Datum for this screw is the underside of the drive spindle's collar, on the axis. The screw turns inside a trailer jack's leg and moves a nut up and down.

Its upper end enters the spindle's 19 mm bore, 20 mm deep, and an 8 mm pin crosses both 11 mm above the datum. The nut is 48 mm long, threaded Tr22 × 5, and must run right up to the datum. A stop collar with the same thread has its upper face 505 mm below the datum and is 18 mm long; a 5 mm pin, tight in the screw, crosses it halfway.

Loads: 20 kN of push with the nut 457 mm down, 22 kN of pull at the upper stop, and 76 N m. It runs in grease. We build 20,000 a year.

At 20,000 a year the thread is rolled, in C45. A Tr22 × 5 thread rolls up from a blank of about 19.5 mm, so the upper end is turned to 18.9 mm to fit the spindle. A 16.4 mm relief between end and thread lets the nut run up to the collar.

As a column 457 mm long with a 16.4 mm core and pinned ends, it buckles at 35 kN, against 20 kN.

The pull at the upper stop is hardest on the 8.3 mm cross hole. It leaves 129 mm², so 22 kN gives 171 MPa, half of the steel's 340 MPa. This hole is loose because the end face takes the push. The lower hole, 4.97 mm, grips its pin.

The whole screw is 545 mm long and ends 2 mm below the stop collar. Chamfers lead the nut on.

CAD program (OpenSCAD, mm):

```openscad
// Lead screw. Origin at its lower end

$fn = 96;

STROKE = 457;
HEAD_Z = 610;
TOP_T = 8;
THREAD_D = 22;
BEARING_H = 12;
COLLAR_L = 25;
END_D = 19;
END_L = 20;
// the screw's upper end is left unthreaded; a relief below it lets the nut run up to the collar
ROOT_D = 16.4;
RELIEF_L = 5;
UPPER_PIN_D = 8;
UPPER_PIN_AT = 11;
NUT_L = 48;
STOP_L = 18;
STOP_END_L = 20;
STOP_PIN_D = 5;
COLLAR_Z = HEAD_Z - TOP_T - BEARING_H - COLLAR_L;
STOP_Z = COLLAR_Z - NUT_L - STROKE;
SCREW_L = COLLAR_Z + END_L - STOP_Z + STOP_END_L;
THREAD_L = SCREW_L - END_L - RELIEF_L;
STOP_PIN_AT = STOP_END_L - STOP_L / 2;
RUN_PLAY = 0.05;
PIN_FIT = 0.03;
PIN_PLAY = 0.3; // beside a face or thread that carries the load, a pin takes only torque and pull

module cross_hole(d, z, length = 200) {
    translate([0, 0, z])
        rotate([0, 90, 0])
            cylinder(d = d, h = length, center = true);
}

RELIEF_PROFILE = [
    [ROOT_D / 2, THREAD_L],
    [ROOT_D / 2, SCREW_L - END_L + 0.5],
    [END_D / 2 - RUN_PLAY, SCREW_L - END_L + 3]
];

r = THREAD_D / 2;
root = ROOT_D / 2;
end = END_D / 2 - RUN_PLAY;

difference() {
    rotate_extrude()
        polygon(concat(
            [[0, 0], [root, 0], [r, r - root], [r, THREAD_L - r + root]],
            RELIEF_PROFILE,
            [[end, SCREW_L - 1], [end - 1, SCREW_L], [0, SCREW_L]]
        ));
    cross_hole(STOP_PIN_D - PIN_FIT, STOP_PIN_AT);
    cross_hole(UPPER_PIN_D + PIN_PLAY, SCREW_L - END_L + UPPER_PIN_AT);
}
```
